- Joins the two rails at the head of a stacker's inner mast and carries both chain sheaves.
- x from the mast's centre, y rearward. Rail rear faces: y = 106, |x| = 235 to 290.
- Sheave hangers, 20 mm thick, hang below at |x| = 185 to 205, y = 110 to 185. Each sheave pulls down with 15.7 kN at |x| = 165.
- Carriage stops come off the front face for assembly: two M10 screws each, 22 mm apart, centred on |x| = 210.
- Below, at (±215, 168), are M12 socket screws that must be tightened from above.
- The mast slides in endways through an opening. Its rear edge is at y = 200 for |x| = 215 to 297, and at y = 180 for |x| = 140 to 215, widened by 40 mm radius round (±215, 168).
- 150 a year.

The sheaves hang inboard of the rails, so the tie is a beam. Taking the reaction at the middle of each rail flange, the moment is 15.7 kN x 97 mm = 1.5 kNm. Between the sheaves the tie is 44 mm deep front to back and 40 mm thick, which gives 130 MPa in S355.

At that thickness it is plasma cut. Only the threads and two holes need drilling.

At the hangers it widens to y = 195 and carries them over their full length. The slanted, rounded lobes follow the opening that the mast slides through, with about 4 mm left at the tightest place. A 24 mm hole in each lobe lets a driver down to the M12 screw. The hole opens 2 mm over the hanger, whose face stands 10 mm from the screw's axis: the driver must be under 20 mm thick, and the hanger's outer weld stops at the hole.

The stops' M10 threads go 24 mm into the front edge and end well short of those holes.

The model, in CadQuery:

```python
"""Head tie."""

import cadquery as cq

SIDES = (-1, 1)
PITCH = {3: 0.5, 4: 0.7, 5: 0.8, 6: 1, 8: 1.25, 10: 1.5, 12: 1.75, 14: 2, 16: 2, 20: 2.5, 24: 3}
RAIL_D = 156
INNER_X = 290
INNER_Y = 28
INNER_BACK = INNER_Y + RAIL_D / 2
TIE_T = 40
TOP_STOP_X = 210
TOP_STOP_HOLES = 22
RAM_X = 215
RAM_Y = 168


def both_sides(*corners):
    """The corners of a symmetric outline, from those of one half."""
    return [*corners, *[(-c[0], *c[1:]) for c in reversed(corners)]]


def tap(body, face, origin, d, depth, spots):
    """A blind thread, with the core hole that the tap needs beyond it."""
    pitch = PITCH[d]
    for diameter, deep in ((d, depth), (round(d - pitch, 1), depth + 2 * pitch)):
        body = body.faces(face).workplane(origin=origin).pushPoints(spots).circle(diameter / 2).cutBlind(-deep)
    return body


# a third number rounds that corner
corners = both_sides((INNER_X - 2, INNER_BACK), (INNER_X - 2, 150, 10), (245, 195, 10), (186, 195, 15), (176, 150, 20))
tie = cq.Workplane("XY").polyline([c[:2] for c in corners]).close().extrude(TIE_T)
for c in corners:
    if len(c) > 2:
        tie = tie.edges(cq.selectors.NearestToPointSelector((c[0], c[1], TIE_T / 2))).fillet(c[2])

# lets the driver through to the M12 screw below
tie = (
    tie.faces(">Z")
    .workplane(origin=(0, 0, TIE_T))
    .pushPoints([(s * RAM_X, RAM_Y) for s in SIDES])
    .hole(24)
)
tie = tap(
    tie, "<Y", (0, INNER_BACK, TIE_T / 2), 10, 24,
    [(s * TOP_STOP_X + side * TOP_STOP_HOLES / 2, 0) for s in SIDES for side in SIDES],
)

result = tie
```
